Branch neutrals of a lighting panel end in this terminal bar, two to a panel and 40,000 a year. It must take at least fifteen wires, four of them up to 2/0 (10.63 mm across) and the others 14 to 6 AWG (up to 4.67 mm), clamped from the front and entering from the side; 125 A may flow along it. From the middle of its back, a 3 mm strap is joined by 10-32 screws from behind at heights of -3.5 and 24.5, and plastic posts carry the bar at ±47.6, where a 4.2 mm screw from the front holds it at the upper one. Plastic walls stand at 94.5 above, 96.5 below and 6.5 mm inboard. At the lower end the inboard wall bulges round a stud, to a radius of 12.5 mm about a point 15.9 inboard and 99.8 below; the bar's corner may touch it there.

Wires cross the bar and screws enter from the front, so every feature is a straight hole in a plain flat. Extruded 6061-T6, 10 x 25 mm, is sawn to 186 mm, drilled, tapped and tinned. The strength of T6 suits threads that are tightened on site.

There are 17 small terminals with 5.2 mm bores and 5 large ones with 12 mm bores. The mounting screw takes a sixth large position. All bores run right through with chamfered mouths, so either side can face the wiring.

Depth is set by the large bores: beside one, 70 mm² of metal remain, or 1.8 A/mm² at 125 A. A 2/0 wire has 1.4 mm of play in them.

The terminal threads are 1/4-28 and 5/16-24. Their drills stop above the floor of the wire bore, by 0.25 mm in the small ones, so each wire lies on an unbroken seat. This takes flat-ended drills: an ordinary point is 1 mm long or more and would cut into the small seats. Two blind threads in the back, 7 mm deep, take the strap.

The model, in CadQuery:

```python
"""Neutral bar. Seventeen small and five large terminals, entered from either side; the mounting screw takes the sixth. Origin: the middle of its back.
The bar is drawn lying on its back: heights run along Y, and the front faces +Z."""

import cadquery as cq

INCH = 25.4
# Threads: diameter, pitch, tap drill
UNF10 = (4.83, INCH / 32, 4.1)  # 10-32
SMALL = (6.35, INCH / 28, 5.5)  # 1/4-28
LARGE = (7.94, INCH / 24, 6.9)  # 5/16-24
MOUTH_CHAMFER = 0.15
DRILL_RUN_ON = 1.6  # pitches of drilled hole under a blind thread
TAPPING_CLEAR = 4.6
SIDES = (-1, 1)
LUG_BORE = 12
NEUTRAL_WIDTH, NEUTRAL_DEPTH, NEUTRAL_LENGTH, NEUTRAL_CORNER = 10, 25, 186, 0.5
TERMINAL_GROUPS, GROUP_PITCH, SMALL_STEP, STAGGER = 5, 31.75, 7, 0.9
GROUP_YS = [(k - (TERMINAL_GROUPS - 1) / 2) * GROUP_PITCH for k in range(TERMINAL_GROUPS)]
POST_Y = 1.5 * GROUP_PITCH
SMALL_TERMINALS = sorted([(STAGGER, y) for y in GROUP_YS] + [(-STAGGER, y + s * SMALL_STEP) for y in GROUP_YS for s in SIDES]
                         + [(-STAGGER, s * (GROUP_YS[-1] + GROUP_PITCH - SMALL_STEP)) for s in SIDES], key=lambda at: at[1])
LARGE_TERMINALS = [(0, y) for y in ((k - TERMINAL_GROUPS / 2) * GROUP_PITCH for k in range(TERMINAL_GROUPS + 1)) if y != POST_Y]
SMALL_BORE, SMALL_BORE_SINK, SMALL_LEAD_IN = 5.2, 7.5, 0.3  # for 14 to 6 AWG, which is 4.67 across (ASTM B8, class B)
SMALL_TAP_DEPTH = 8.4  # its drill stops 0.25 above the floor of the wire bore
LARGE_BORE, LARGE_BORE_SINK, LARGE_LEAD_IN = LUG_BORE, 13.5, 0.6  # for 14 AWG to 2/0, which is 10.63 across; 70 mm2 of the bar are left beside it
STRAP_OFFSET, STRAP_HOLE_PITCH = 10.5, 28
STRAP_TAP_DEPTH = 7


def blind_thread(thread, depth):
    """A tapped hole with a chamfered mouth, down from the origin; the tap drill runs on under the thread."""
    diameter, pitch, drill = thread
    major, minor, drilled = diameter / 2, drill / 2, depth + DRILL_RUN_ON * pitch
    return (
        cq.Workplane("XZ")
        .polyline([(0, 0), (major + MOUTH_CHAMFER, 0), (major, -MOUTH_CHAMFER), (major, -depth), (minor, -depth), (minor, -drilled),
                   (0, -drilled)])
        .close()
        .revolve(360, (0, 0), (0, 1))
        .val()
    )


STRAP_HOLE_YS = [s * STRAP_HOLE_PITCH / 2 for s in SIDES]
STRAP_THREADS = [(0, STRAP_OFFSET + y) for y in STRAP_HOLE_YS]
SMALL_BORES = [(y, NEUTRAL_DEPTH - SMALL_BORE_SINK) for _, y in SMALL_TERMINALS]
LARGE_BORES = [(y, NEUTRAL_DEPTH - LARGE_BORE_SINK) for _, y in sorted(LARGE_TERMINALS + [(0, POST_Y)])]

bar = (
    cq.Workplane("XY")
    .box(NEUTRAL_WIDTH, NEUTRAL_LENGTH, NEUTRAL_DEPTH, centered=(True, True, False))
    .edges("|Y")
    .fillet(NEUTRAL_CORNER)
)
for bores, diameter, lead_in in ((SMALL_BORES, SMALL_BORE, SMALL_LEAD_IN), (LARGE_BORES, LARGE_BORE, LARGE_LEAD_IN)):
    for s in SIDES:
        side = cq.Workplane(cq.Plane(origin=(s * NEUTRAL_WIDTH / 2, 0, 0), xDir=(0, s, 0), normal=(s, 0, 0)))
        bar = (
            bar.copyWorkplane(side)
            .pushPoints([(s * y, z) for y, z in bores])
            .cskHole(diameter, diameter + 2 * lead_in, 90, NEUTRAL_WIDTH / 2)
        )

back = cq.Workplane("XY")
front = cq.Workplane("XY", origin=(0, 0, NEUTRAL_DEPTH))
bar = bar.copyWorkplane(front).pushPoints([(0, POST_Y)]).hole(TAPPING_CLEAR)

# The tap drills end above the floors of the wire bores, so that each wire lies on an unbroken seat.
small_thread = blind_thread(SMALL, SMALL_TAP_DEPTH)
large_thread = blind_thread(LARGE, LARGE_BORE_SINK)
strap_thread = blind_thread(UNF10, STRAP_TAP_DEPTH).rotate(cq.Vector(0, 0, 0), cq.Vector(1, 0, 0), 180)
bar = bar.copyWorkplane(front).pushPoints(SMALL_TERMINALS).cutEach(lambda at: small_thread.moved(at), True)
bar = bar.copyWorkplane(front).pushPoints(LARGE_TERMINALS).cutEach(lambda at: large_thread.moved(at), True)
bar = bar.copyWorkplane(back).pushPoints(STRAP_THREADS).cutEach(lambda at: strap_thread.moved(at), True)

result = bar
```
